Datum: floor under the robot's middle; x outward, y rearward.
- Covers the drive wheel on the +x flank and lets out the vacuum's air.
- Wheel: 170 diameter, axle at y 0, z 85, outer face at x 268; it moves up and down by up to 9.
- Body flank behind: x 288 at z 139, x 269 at z 410, slightly bowed along y.
- Skirts end at y ±112.5.
- Steel bracket, 70 wide, inside at x 314 to 317 and up to z 352; its foot, at z 105 to 108, runs in to x 278. It carries the cover and an infrared ranger at y 0, z 312, whose two screws are 42 apart.
- Tinted acrylic window, 172 along y, 60 high and 2 thick, bonded on the cover's outer face over the ranger, with its middle at y 0, z 312.
- Air vent: spigot 41.8 diameter at y 68, z 227.
- A roller brush and end plate come out sideways from y 83 rearward, up to z 87.
- Overall half width at most 350. Knocks from door frames.
- 150 a year; no tool above 8,000 dollars.

The bracket sets the outer face: with a 3 mm wall it stands at x 320, and its flat inside bonds straight to the steel. That leaves 46 mm between the bracket's upright and the tyre, and 10 mm at its foot.

I vacuum form the cover in ABS. It is an open box, 224 mm along the robot, with 3 degrees of draft and edges of R14 that slide off a door frame. Above z 378 the face slopes in to meet the body, and the top edge is routed to an arc that follows the bowed flank.

The ranger looks through a 24 mm hole, with two 5 mm holes for the tips of its screws. The vent has a 42 mm hole. The lower rear corner is cut away from y 80 and up to z 88, so the brush passes with the cover in place.

CAD program (CadQuery, mm):

```python
"""Vented wheel cover. The wheel cover of the +x flank: the blower's air leaves through it, and the roller brush passes its rear corner.

Drawn on its rim, which leans in with the body by 4.8 degrees: x rearward, y up the rim, z outward. The origin lies at x 286, y 0, z 42 of the brief's datum."""

import math
import cadquery as cq

FRONT = -1
SIDES = (-1, 1)
WALL = 3  # every vacuum-formed cover
DRAFT = 3
BODY_ROWS = {  # z: half width, then reach and fullness of the front half and of the rear half
    90: (292, (334, 2.7), (294, 3.05)),
    1060: (221, (232, 2.2), (238, 2.2)),
}
SHELL_Z0 = 139
SKIRT_Z0 = 45
COVER_X, COVER_L, COVER_TOP, COVER_SHOULDER, COVER_EDGE = 320, 224, 410, 378, 14
INSERT_Z = 312
INSERT_OPENING = 24
RANGER_PITCH = 42
SERVICE_GAP = (80, 208, 88)  # in the +x flank, behind the drive wheel, for the roller brush: from y, to y, height
EXHAUST_AT = (68, 227)
VENT_HOLE = 42


def slope(degrees):
    return math.tan(math.radians(degrees))


def oval_point(half, reach, n, side, t, draft):
    """A point of a half oval (n: 2 an ellipse, 3 full) that leans in from its ends by draft."""
    r = (abs(math.cos(t)) ** n + abs(math.sin(t)) ** n) ** (-1 / n)
    depth = reach * r * math.sin(t)
    return cq.Vector((half - slope(draft) * depth) * r * math.cos(t), side * depth, 0)


def skin(side, t, z):
    """The point of the body's outer skin at angle t and height z."""
    (z0, low), (z1, high) = BODY_ROWS.items()
    a, b = (oval_point(row[0], *row[1 if side == FRONT else 2], side, t, DRAFT) for row in (low, high))
    return a + (b - a) * ((z - z0) / (z1 - z0)) + cq.Vector(0, 0, z)


def on_skin(side, z, y):
    """The point of the skin at height z and at y, on the +x side."""
    lo, hi = 0, math.pi / 2
    for _ in range(40):
        t = (lo + hi) / 2
        p = skin(side, t, z)
        lo, hi = (t, hi) if abs(p.y) < abs(y) else (lo, t)
    return p


def through_skin(plane, d):
    return cq.Workplane(plane).circle(d / 2).extrude(2 * WALL, both=True)


def service_gap():
    """Seen from the +x side; it runs out at the lower edge."""
    y0, y1, top = SERVICE_GAP
    return (
        cq.Sketch()
        .push([((y0 + y1) / 2, top / 2 + 10)])
        .rect(y1 - y0, top - 20)
        .reset()
        .vertices()
        .fillet(8)
    )


RIM_LOW, RIM_HIGH = (on_skin(FRONT, z, COVER_L / 2) for z in (SHELL_Z0, COVER_TOP))
COVER_LEAN = math.degrees(math.atan2(RIM_LOW.x - RIM_HIGH.x, RIM_HIGH.z - RIM_LOW.z))
COVER_RIM = cq.Plane(
    origin=(RIM_LOW.x + 1.5 + (SHELL_Z0 - SKIRT_Z0) * slope(COVER_LEAN), 0, SKIRT_Z0 - 3),
    xDir=(0, 1, 0),
    normal=(1, 0, slope(COVER_LEAN)),
)


def cover_plane(point, normal):
    """A plane of the robot's +x side in the wheel cover's own frame."""
    return cq.Plane(
        origin=COVER_RIM.toLocalCoords(point),
        xDir=(1, 0, 0),
        normal=COVER_RIM.toLocalCoords(COVER_RIM.origin + normal),
    )


def cover_form(inset=0.0):
    outward = cq.Vector(1, 0, 0)
    shoulder = cq.Vector(COVER_X, 0, COVER_SHOULDER)
    fall = cq.Vector(COVER_TOP - COVER_SHOULDER, 0, COVER_X - RIM_HIGH.x).normalized()
    form = (
        cq.Workplane("XY", origin=(0, 200, -8))
        .rect(COVER_L - 2 * inset + 16 * slope(DRAFT), 460)
        .extrude(100, taper=DRAFT)
    )
    for normal in (outward, fall):
        plane = cover_plane(shoulder - normal * inset, normal)
        form = form.cut(cq.Workplane(plane).rect(1000, 1000).extrude(200))
    # all edges but those of the base and the foot
    return (
        form.edges()
        .filter(lambda e: e.Center().z > -7 and e.Center().y > 0)
        .fillet(COVER_EDGE - inset)
    )


def cover_scallop():
    """The arc in the cover's top that follows the body, seen along the rim: x as the cover's, y outward."""
    crown = COVER_RIM.toLocalCoords(skin(FRONT, 0, COVER_TOP - 8)).z
    return (
        cq.Workplane("XZ", origin=(0, SCALLOP_Y, 0))
        .moveTo(-COVER_L / 2 - 6, -1)
        .threePointArc((0, crown + 0.5), (COVER_L / 2 + 6, -1))
        .close()
        .extrude(-60)
    )


SCALLOP_Y = COVER_TOP - SKIRT_Z0 - 25
COVER_HOLES = [(INSERT_OPENING, 0), *((5, s * RANGER_PITCH / 2) for s in SIDES)]  # behind the window: for the ranger, and for the tips of its screws


def cover_face(along, z=INSERT_Z):
    return cover_plane(cq.Vector(COVER_X, along, z), cq.Vector(1, 0, 0))


def make_wheel_cover():
    slab = cq.Workplane("XY").box(1000, 500, 100, centered=(True, False, False))
    cover = cover_form().intersect(slab).cut(cover_form(WALL)).cut(cover_scallop())
    for d, along in COVER_HOLES:
        cover = cover.cut(through_skin(cover_face(along), d))
    return cover


result = (
    make_wheel_cover()
    .cut(through_skin(cover_face(*EXHAUST_AT), VENT_HOLE))
    .cut(cq.Workplane(cover_face(0, 0)).placeSketch(service_gap()).extrude(-50))
)
```
